Where a servo's lead leaves its metal case, it needs protection from the edge, and tugs must stay off the solder joints inside. Origin: centre of the opening, on the case's outer face; x outward, y along the case, z across; mm.

- Lead: three 1.3 wires side by side along y, 3.9 × 1.3 in all.
- Opening: 5.8 along y, 3 across z. One end of its length is open until a flat case part closes it, so the piece can be slid in along y.
- Wall: 0.8 thick at z = 0. Behind it is a bay with a rounded end, radius 2.2, centred on x = −3.
- The lead is already soldered inside, but its plug is fitted last, so the piece can be drawn along it from the free end.
- Outside, keep within x = 5.
- Greasy hands, dust, vibration.
- 10,000 yearly.

The piece must give way to the lead yet stay in the wall, so it is rubber; nitrile, because grease from the gears and from hands won't swell it much.

A 3 mm neck fills the opening. Inside, a head follows the bay's rounded end and widens to 4.1 mm, so it resists being pulled out through the opening. Outside, a lip overlaps the edge by 0.7 mm all round and covers the gap against dust. From there the head tapers over 2.5 mm to 5.5 × 2.9 mm, which leaves 0.8 mm of rubber round the lead and lets it bend gradually.

The slot is 3.6 × 1.0 mm, 0.3 mm smaller than the lead each way. That squeeze passes a tug into the rubber and on to the case; how hard a tug it holds is to be tested. A side core in the mould forms the slot.

The model, in build123d:

```python
"""Grommet. Origin: where the lead leaves the case, along +x; y runs along the case and z across it"""

from build123d import *

WIDTH = 30
THICK = 10
POCKET_R = 2.2
END_WALL = 0.8
BAY_X = WIDTH / 2 - END_WALL - POCKET_R
NOTCH_HEIGHT, NOTCH_LENGTH = 3, 5.8  # for the grommet
WIRE = 1.3
GROMMET_OUT, GROMMET_LIP, GROMMET_TIP_WALL, GROMMET_IN, GROMMET_R = 2.5, 0.7, 0.8, 2.2, 0.6
GROMMET_SQUEEZE = 0.3  # its slot is smaller than the lead, and takes the pull off the solder


def ribbon_section():
    with BuildSketch() as section:
        SlotOverall(3 * WIRE - GROMMET_SQUEEZE, WIRE - GROMMET_SQUEEZE)
    return section.sketch


with BuildPart() as grommet:
    # tapered head outside
    with BuildSketch(Plane.YZ):
        RectangleRounded(NOTCH_LENGTH + 2 * GROMMET_LIP, NOTCH_HEIGHT + 2 * GROMMET_LIP, GROMMET_R)
    with BuildSketch(Plane.YZ.offset(GROMMET_OUT)):
        RectangleRounded(3 * WIRE + 2 * GROMMET_TIP_WALL, WIRE + 2 * GROMMET_TIP_WALL, GROMMET_R)
    loft()
    # neck, and the inner head that fills the end of the bay
    with BuildSketch(Plane.XZ):
        with Locations((BAY_X - WIDTH / 2, 0)):
            Circle(POCKET_R)
        Rectangle(GROMMET_IN, THICK, align=(Align.MAX, Align.CENTER), mode=Mode.INTERSECT)
        Rectangle(GROMMET_IN, NOTCH_HEIGHT, align=(Align.MAX, Align.CENTER))
    extrude(amount=NOTCH_LENGTH / 2, both=True)
    extrude(Plane.YZ * ribbon_section(), WIDTH, both=True, mode=Mode.SUBTRACT)

result = grommet.part
```
